A heated glue head needs a small housing where its 230 V lead meets a round plug connector. Quantity: 300 a year.

Datum: middle of the lower edge of the mounting plane, x across, y toward the back, z up.

- Mounting plate: flat, 32 mm wide and 30 mm high, earthed. It closes the housing's back. Two M3 screws come through it at x = ±11, z = 4 and reach 5.4 mm into the housing; they must also earth it. The plate's own earth lug, on an M4 screw at x = −8.5, z = 16.5, lies inside the housing: it takes up x = −13 to 8.5 and z = 12 to 21, and stands 4.8 mm off the plate.
- Connector: on top, at y = −15. Body 16 mm across, reaching 8 mm below its flange. Two M3 flange screws 26 mm apart, on a line turned 35° from x.
- Lead: 5 mm, leaving downward through an M8 × 1 cord grip with 7 mm of thread.

The connector is soldered outside and lowered in. Users pull on the plug. The head's jacket passes 34 mm to one side, and its core reaches 130 °C.

A metal housing can be earthed and stands the heat and the tugging, so this is a 32 × 30 × 30 mm block of 6061-T6, milled and hollowed from the back. The mounting plate serves as its lid.

The walls follow the fittings. The floor is 7 mm thick, so the cord grip lines the whole hole and no wire rubs on a metal edge. The same floor takes the two M3 mounting threads. The roof is 5 mm thick for the flange screws' threads. Sides and front are 2.5 mm.

That leaves a pocket of 27 × 18 mm, 27.5 mm deep. The connector reaches 3 mm into it, which leaves 15 mm for solder joints and bent wires. The plate's earth lug clears the pocket's side by 0.5 mm, so that wall can't grow inward. The roof's hole is 16.5 mm, so the soldered connector drops in without turning.

The block is anodised gold with the threads masked, because the coat would insulate the earth path through the screws.

The model, in CadQuery:

```python
"""Terminal box."""

import cadquery as cq

PITCH = {3: 0.5, 4: 0.7, 5: 0.8, 6: 1.0, 8: 1.25}
CORE = {3: 2.5, 4: 3.3, 5: 4.2, 6: 5.0, 8: 6.8}
GRIP_THREAD = 8
GRIP_L = 7
TERMINAL_SIZE = (32, 30, 30)
TERMINAL_SCREWS = ((-11, 4), (11, 4))
SOCKET_THREAD = 16
SOCKET_PITCH = 26
SOCKET_TURN = 35


def tapped(plane, points, m, depth):
    """Blind threads; the core is drilled three pitches deeper."""
    spots = cq.Workplane(plane).pushPoints(points)
    core = spots.circle(CORE[m] / 2).extrude(depth + 3 * PITCH[m])
    thread = spots.circle(m / 2).extrude(depth, combine=False)
    return core.union(thread)


TERMINAL_LEAD_Y, TERMINAL_WALL, TERMINAL_ROOF = -10, 2.5, 5


def make_terminal_box():
    width, depth, height = TERMINAL_SIZE
    box = cq.Workplane("XY", origin=(0, -depth / 2, 0)).box(
        width, depth, height, centered=(True, True, False)
    )
    # the cord grip lines the whole hole in the floor
    room = (
        cq.Workplane("XZ")
        .center(0, (GRIP_L + height - TERMINAL_ROOF) / 2)
        .rect(width - 2 * TERMINAL_WALL, height - GRIP_L - TERMINAL_ROOF)
        .extrude(depth - TERMINAL_WALL)
        .edges("|Y")
        .fillet(4.5)
    )
    top = cq.Workplane("XY", origin=(0, -depth / 2, height))
    socket = top.circle((SOCKET_THREAD + 0.5) / 2).extrude(-TERMINAL_ROOF)
    socket_screws = (
        top.polarArray(SOCKET_PITCH / 2, SOCKET_TURN, 360, 2)
        .circle(3 / 2)
        .extrude(-8, combine=False)
    )
    lead = (
        cq.Workplane("XY", origin=(0, TERMINAL_LEAD_Y, 0))
        .circle(GRIP_THREAD / 2)
        .extrude(GRIP_L)
    )
    return (
        box.cut(room)
        .cut(tapped("XZ", TERMINAL_SCREWS, 3, 7))
        .cut(socket)
        .cut(socket_screws)
        .cut(lead)
    )


result = make_terminal_box()
```
